This shell turns a motor's leads from an opening in its flat top face to a sideways power socket, sealed to IP64 at up to 120 °C; 2,000 are needed a year. From the opening's centre, four M4 threads, 8.5 mm deep, lie 63 mm apart along the shaft and 72 mm across it, an earth terminal 10 mm high stands 33 mm away from the socket side, and a 1 mm gasket, 49 x 85 mm, seals the joint. Behind the socket face it takes a sleeve with an M36 x 1.5 tail 11 mm long, which must not work loose, and an insert of 29.9 mm with a 34 mm collar from 11.1 to 16 mm deep and a 3.8 mm rib at a radius of 15 mm behind it; plugs and caps up to 50 mm across must clear the motor's top, and the shell may rise 60 mm.

A hollow elbow with a flange suits die casting in A380, with a slide for the socket. Walls are 3.5 mm, and 3 mm under the socket's thread, with 1.5° of draft.

The socket's axis is 27 mm up, so a 50 mm plug clears the motor by 2 mm. With a 22.5 mm barrel radius the shell is 49.5 mm high.

The nose is about 19 mm thick to hold the socket's parts. An M36 x 1.5 thread runs 13.25 mm deep, a 34.5 mm bore ends in a seat at 16 mm, and a 30 mm hole goes through. The sleeve thus traps the insert's collar against the seat. A 4 mm notch takes the rib and stops it turning, and an M4 set screw from the side locks the sleeve. The screw's hole opens into the sleeve's thread, so both threads must be assembled with sealant to keep IP64.

The foot is 76 x 86 x 8 mm. A channel 50 mm wide and 0.8 mm deep takes the gasket, so the screws, outside it, clamp metal on metal.

CAD program (CadQuery, mm):

```python
"""Connector shell."""

from math import cos, radians, sin, tan
import cadquery as cq

CLEAR = {2.5: 3, 3: 3.4, 4: 4.5, 5: 5.5, 8: 9}  # clearance holes, ISO 273 medium, but for M2.5, which has 2.9 there
GASKET_GAP = 0.8
SHELL_FOOT = (76, 86)
SHELL_FOOT_T = 8
SHELL_R = 22.5
SHELL_AXIS_H = 27
SHELL_SCREWS, SHELL_SINK_D, SHELL_SINK = (63, 72), 8, 3
SHELL_WALL, SHELL_NOSE_WALL, SHELL_BOSS_R, SHELL_BOSS_Z, DIE_DRAFT = 3.5, 19, 21, 13.5, 1.5
SHELL_CHANNEL = 50  # takes the gasket, so that the screws clamp metal on metal
SHELL_END = SHELL_FOOT[1] / 2
SOCKET_PITCH = 1.5
SOCKET_TAIL = 36
SOCKET_TAIL_L = 11
LOCK_SCREW_Z = 7
SOCKET_TAPPED = SOCKET_TAIL_L + 1.5 * SOCKET_PITCH
INSERT_D = 30
INSERT_SEAT = 16
INSERT_RIB_D = 4


def polar(r, angle):
    return r * cos(radians(angle)), r * sin(radians(angle))


def slope(length, angle):
    return length * tan(radians(angle))


def drafted_block(front, back):
    """A large block whose front and back faces lean inward, at y = front and y = back where z = 0."""
    h = 60
    lean = slope(h, DIE_DRAFT)
    return (
        cq.Workplane("YZ")
        .polyline([(front - lean, -h), (back + lean, -h), (back - lean, h), (front + lean, h)])
        .close()
        .extrude(h, both=True)
    )


def shell_barrel(r, front, back):
    """A round-topped body from y = front to y = back, drafted on its sides and its back."""
    tangent = polar(r, DIE_DRAFT)
    foot = tangent[0] + slope(SHELL_AXIS_H + tangent[1], DIE_DRAFT)
    return (
        cq.Workplane("XZ", origin=(0, front, 0))
        .moveTo(-tangent[0], SHELL_AXIS_H + tangent[1])
        .lineTo(-foot, 0)
        .lineTo(foot, 0)
        .lineTo(tangent[0], SHELL_AXIS_H + tangent[1])
        .threePointArc((0, SHELL_AXIS_H + r), (-tangent[0], SHELL_AXIS_H + tangent[1]))
        .close()
        .extrude(front - back - 2)
        .intersect(drafted_block(2 * front, back))
        .faces(">Y")
        .edges("not <Z")
        .fillet(2)
    )


def shell_room():
    """It reaches forward under the boss that takes the socket."""
    plane = cq.Workplane("XZ", origin=(0, -SHELL_END, 0))
    boss = (
        plane.center(0, SHELL_AXIS_H)
        .circle(SHELL_BOSS_R)
        .extrude(-SHELL_END)
        .union(
            cq.Workplane("XY").box(2 * SHELL_R, SHELL_END, 2 * SHELL_R, centered=(True, False, False))
            .translate((0, -SHELL_END, SHELL_BOSS_Z))
        )
        .cut(drafted_block(SHELL_NOSE_WALL - 1 - SHELL_END, 2 * SHELL_END))
    )
    return (
        shell_barrel(SHELL_R - SHELL_WALL, -SHELL_END, SHELL_END - SHELL_WALL - 0.5)
        .intersect(drafted_block(SHELL_WALL - SHELL_END, 2 * SHELL_END))
        .cut(boss)
    )


def shell_body():
    foot = (
        cq.Workplane("XY")
        .placeSketch(cq.Sketch().rect(*SHELL_FOOT).vertices().fillet(2))
        .extrude(SHELL_FOOT_T, taper=DIE_DRAFT)
    )
    # the blend from barrel to foot
    w, h, z = SHELL_R + 2.7, 2.4, SHELL_FOOT_T - 1
    blend = (
        cq.Workplane("XZ", origin=(0, 0.5 - SHELL_END, 0))
        .polyline([(-w, z), (w, z), (w - h, z + h), (h - w, z + h)])
        .close()
        .extrude(4 - SHELL_FOOT[1])
    )
    return foot.union(shell_barrel(SHELL_R, -SHELL_END, SHELL_END - 0.5)).union(blend)


SOCKET_PLANE = cq.Plane((0, -SHELL_END, SHELL_AXIS_H), (1, 0, 0), (0, -1, 0))
INSERT_RIB_PLACE = (0, INSERT_D / 2)

shell = (
    shell_body()
    .cut(shell_room())
    .cut(cq.Workplane("XY").box(SHELL_CHANNEL, SHELL_FOOT[1] + 2, GASKET_GAP, centered=(True, True, False)))
)
for d, depth in ((SOCKET_TAIL, SOCKET_TAPPED), (SOCKET_TAIL - SOCKET_PITCH, INSERT_SEAT), (INSERT_D, SHELL_NOSE_WALL + 1)):
    shell = shell.cut(cq.Workplane(SOCKET_PLANE).circle(d / 2).extrude(-depth))
shell = shell.cut(
    cq.Workplane(SOCKET_PLANE).moveTo(*INSERT_RIB_PLACE).circle(INSERT_RIB_D / 2).extrude(-(SHELL_NOSE_WALL + 1))
)
shell = shell.cut(
    cq.Workplane("YZ", origin=(SHELL_R + 1, LOCK_SCREW_Z - SHELL_END, SHELL_AXIS_H))
    .circle(4 / 2)
    .extrude(-(SHELL_R / 2 + 1))
)

result = (
    shell.copyWorkplane(cq.Workplane("XY", origin=(0, 0, SHELL_FOOT_T)))
    .rect(*SHELL_SCREWS, forConstruction=True)
    .vertices()
    .cboreHole(CLEAR[4], SHELL_SINK_D, SHELL_SINK)
)
```
